This is the shank of a training leg, between ankle and socket. Heights are from the ankle's pivot, on the shank's axis.

Interfaces
- Bottom: a convex steel washer, 42 mm across, 40 mm radius about the pivot. An M10 × 1.5 bolt comes up through it to 58.5 mm and pulls this part down with 22 kN.
- Top: a 25.92 mm stem, 75 mm long, with a 3 mm root radius and a 37 mm shoulder. The shoulder lands at 135 mm when shortest and draws out 20 mm.
- An M6 guide screw with a 4 mm dog enters from the inner side at 109 mm, into the stem's keyway.

Needs
- Lock the stem at any length against 1000 N, from outside, with the wearer standing.
- Carry 108 N m of bending at each step.
- Stay within 20 mm of the axis on the inner side, next to the other leg, and 35 mm elsewhere.
- Rain and snow; low mass.
- 200 a year.

Bending, low mass and a strong thread point to 6061-T6, turned from 60 mm bar so that the clamp's lugs are part of the tube. The body is 36 mm outside and 26 mm inside, and 108 N m gives 108,000 / 3330 mm³ = 32 MPa.

The lower end stays solid for about 19 mm of M10 thread, so the tube is its own nut. Its hollow face matches the washer's 40 mm radius.

The top is slit 3 mm wide and 40 mm deep. An M6 screw crosses two lugs, 17 mm high, placed behind on the outer side. At 5 kN it presses each half on the stem with about 5 × 35.5 / 15.5 = 11 kN. At a friction of 0.2 the two hold over 4 kN. The lugs' roots are the most highly stressed place and need a test.

A 3 mm chamfer in the mouth clears the stem's root radius, and an M6 hole takes the guide screw.

The part in build123d (millimetres):

```python
"""Tube. Its hollow end rides on the convex washer and is the foot bolt's nut. Its slit top clamps the collar's stem, and springs open when the screw is slackened.
The heights below are above the floor, with the ankle's pivot at 30; the solid's z = 0 is at TUBE_Z, 40 above the pivot. x points to the toes, y to the outer side."""

import math
from build123d import *

ANKLE_Z = 30  # centre of the ankle's pitch
BOLT_D = 10
SEAT_R = 40
EDGE = 0.5  # lead-ins and broken edges
TUBE_D, TUBE_Z, TUBE_TOP = 36, 70, 165
TUBE_BORE = 26
TUBE_FLOOR = 89
TUBE_SEAT = 16
GUIDE_Z, GUIDE_SCREW = 139, 6
STEM_ROOT = 3
TUBE_LEAD = STEM_ROOT  # the tube's mouth clears the stem's root
CLAMP_ANGLE, SLIT_LENGTH, SLIT_WIDTH = 130, 40, 3  # the tube's top is a slit clamp, behind on the outer side, clear of the other leg
LUG_D, LUG_OUT, LUG_HIGH, LUG_ROUND, LUG_ROOT = 60, 27.5, 17, 3, 3  # its two lugs, cut from a flange
LUG_SPAN, LUG_FLANK = 70, 12  # their flanks run into the tube so many degrees from the slit, and at this slope to it
CLAMP_D = 6
CLAMP_OUT, CLAMP_SEAT, CLAMP_HOLE, CLAMP_SINK = 20, 11.5, 6.6, 11


def depth_at(sphere, r):
    """How far from a sphere's centre, along its axis, the circle of radius r lies."""
    return math.sqrt(sphere**2 - r**2)


def corner(sketch, x, y):
    """The corner of a sketch that lies nearest to a point."""
    return sketch.vertices().sort_by_distance((x, y, 0))[0]


def tube_blank():
    """The tube as turned, with the flange for its lugs."""
    top, floor, low = TUBE_TOP - TUBE_Z, TUBE_FLOOR - TUBE_Z, ANKLE_Z + depth_at(SEAT_R, TUBE_SEAT) - TUBE_Z
    with BuildPart() as blank:
        with BuildSketch(Plane.XZ) as half:
            Polygon((BOLT_D / 2, low), (TUBE_SEAT + EDGE, low), (TUBE_D / 2, 0), (TUBE_D / 2, top - LUG_HIGH), (LUG_D / 2, top - LUG_HIGH), (LUG_D / 2, top),
                    (TUBE_BORE / 2, top), (TUBE_BORE / 2, floor), (BOLT_D / 2, floor), align=None)
            fillet(corner(half, TUBE_D / 2, top - LUG_HIGH), LUG_ROOT)
            chamfer(corner(half, TUBE_BORE / 2, top), TUBE_LEAD)
            with Locations((0, ANKLE_Z - TUBE_Z)):
                Circle(SEAT_R, mode=Mode.SUBTRACT)
            chamfer(corner(half, BOLT_D / 2, 0), EDGE)
        revolve(axis=Axis.Z)
    return blank.part


def lug_outline():
    """The tube's top in plan, with the lugs along X."""
    root = Vector(TUBE_D / 2, 0).rotate(Axis.Z, LUG_SPAN)
    end = root.Y - (LUG_OUT - root.X) * math.tan(math.radians(LUG_FLANK))
    with BuildSketch() as outline:
        with BuildLine():
            FilletPolyline((root.X, -root.Y), (LUG_OUT, -end), (LUG_OUT, end), root, radius=LUG_ROUND)
            ThreePointArc(root, (-TUBE_D / 2, 0), (root.X, -root.Y))
        make_face()
    return outline.sketch


CLAMP_PLACE = Rot(0, 0, CLAMP_ANGLE) * Pos(CLAMP_OUT, CLAMP_SEAT, TUBE_TOP - LUG_HIGH / 2) * Rot(-90, 0, 0)  # under the clamp screw's head

top = Plane.XY.offset(TUBE_TOP - TUBE_Z).rotated((0, 0, CLAMP_ANGLE))
with BuildPart() as tube:
    add(tube_blank(), rotation=(0, 0, CLAMP_ANGLE))
    with BuildSketch(top):
        add(lug_outline())
    extrude(amount=-TUBE_TOP, mode=Mode.INTERSECT)
    with BuildSketch(Plane(top.origin, x_dir=top.z_dir, z_dir=top.x_dir)):
        SlotOverall(2 * SLIT_LENGTH, SLIT_WIDTH)
    extrude(amount=LUG_OUT, mode=Mode.SUBTRACT)
    with Locations(Pos(0, 0, -TUBE_Z) * CLAMP_PLACE):
        CounterBoreHole(CLAMP_D / 2, CLAMP_HOLE / 2, CLAMP_SEAT, TUBE_D)
        Cylinder(CLAMP_SINK / 2, CLAMP_SEAT, align=(Align.CENTER, Align.CENTER, Align.MIN), mode=Mode.SUBTRACT)
    with BuildSketch(Plane.XZ):
        with Locations((0, GUIDE_Z - TUBE_Z)):
            Circle(GUIDE_SCREW / 2)
    extrude(amount=TUBE_D, mode=Mode.SUBTRACT)

result = tube.part
```
